Between a grill's fire and its side wall runs a gas pipe. It needs a screen, one on each side of the firebox, 600 a year in all.

Datum: distances from the side wall's inner face toward the fire, heights from the rim of the grease tray below.

Behind the screen: a 21.3 mm pipe centred at 19.5, height 49; an 8 mm gas line at 23.5, height 14.5; and a 3 mm ignition lead at 13.5, height 14.5. On the fire's side: flame tamers whose edge lies at 43.5, from height 100 to 129, and which the screen should keep from sliding sideways. Above: grates with undersides at height 148.5. The front and back walls are 464 apart.

The tray is as wide as the firebox and slides out forwards; its back tends to rise as it comes. Fat must end up in it, and not on the pipe. The fire's side reaches 300 °C.

Fat and 300 °C call for stainless 304; at 1.2 mm it is laser cut, bent twice and welded to the side, front and back walls.

Its upright stands 39.5 mm from the side wall. That leaves about 8 mm beside the pipe, and 4 mm to the tamers, which can't slide off their supports.

The top slopes from height 127 at the upright to about 146 at the side wall, so fat runs back toward the fire. It ends 2 mm under the grates.

The bottom folds back to the wall below the gas line and rises 10 mm on the way. The bend is therefore the lowest edge, and drops let go there, well inside the tray. It lies 2 mm above the tray's rim, so it also holds down the tray's back when the tray is pulled forwards.

The section is the same from end to end, and half a turn makes it fit the other side.

The model, in OpenSCAD:

```openscad
// Side liner. Shuts the side and the gas lines off from the fire, places the tamers, drips into the tray and holds it down.
//
// x is measured from the firebox's middle, so the side wall's inner face is at x = 377.5; the grease tray's rim is at z = -157.5.

$fn = 96;

SKIN = 1.2;
PLATE = 1.5;
BOX_W = 758;
INSIDE = BOX_W - 2 * PLATE;
FRONT_Y = 40;
BACK_Y = 505;

// the firebox's inner walls
LINER_X = 338;
LINER_TOP = -12;
LINER_KNEE = -30;
LINER_DRIP = -154.5;
LINER_RISE = 10;

function reversed(v) = [for (i = [len(v) - 1 : -1 : 0]) v[i]];

// Unit normal to the left of the way from a to b.
function left_of(a, b) = let (d = (b - a) / norm(b - a)) [-d.y, d.x];

// Arc about the bend's centre, from normal m to normal n.
function arc(centre, r, m, n) =
    let (
        start = atan2(m.y, m.x),
        turn = atan2(cross(m, n), m * n),
        steps = ceil($fn * abs(turn) / 360)
    )
    [for (i = [0 : steps]) let (a = start + turn * i / steps) centre + r * [cos(a), sin(a)]];

// One skin of the sheet, at a depth behind the face; r is the bend radius on the face.
function skin(points, r, depth) =
    let (
        last = len(points) - 1,
        left = [for (i = [0 : last - 1]) left_of(points[i], points[i + 1])]
    )
    concat(
        [points[0] + depth * left[0]],
        [for (i = [1 : last - 1])
            let (
                m = left[i - 1],
                n = left[i],
                centre = points[i] - (m + n) * (r / (1 + m * n))
            )
            each arc(centre, r + depth, m, n)],
        [points[last] + depth * left[last - 1]]
    );

// Sheet bent to the right along the points, which lie on one face; the metal lies to their left.
module folded(points, t, width) {
    rotate([90, 0, 0])
        linear_extrude(height = width, center = true)
            polygon(concat(skin(points, t, 0), reversed(skin(points, t, t))));
}

x = LINER_X + SKIN;

folded(
    [[INSIDE / 2 - 0.3, LINER_DRIP + LINER_RISE], [x, LINER_DRIP], [x, LINER_KNEE], [INSIDE / 2, LINER_TOP]],
    SKIN,
    BACK_Y - FRONT_Y - SKIN
);
```
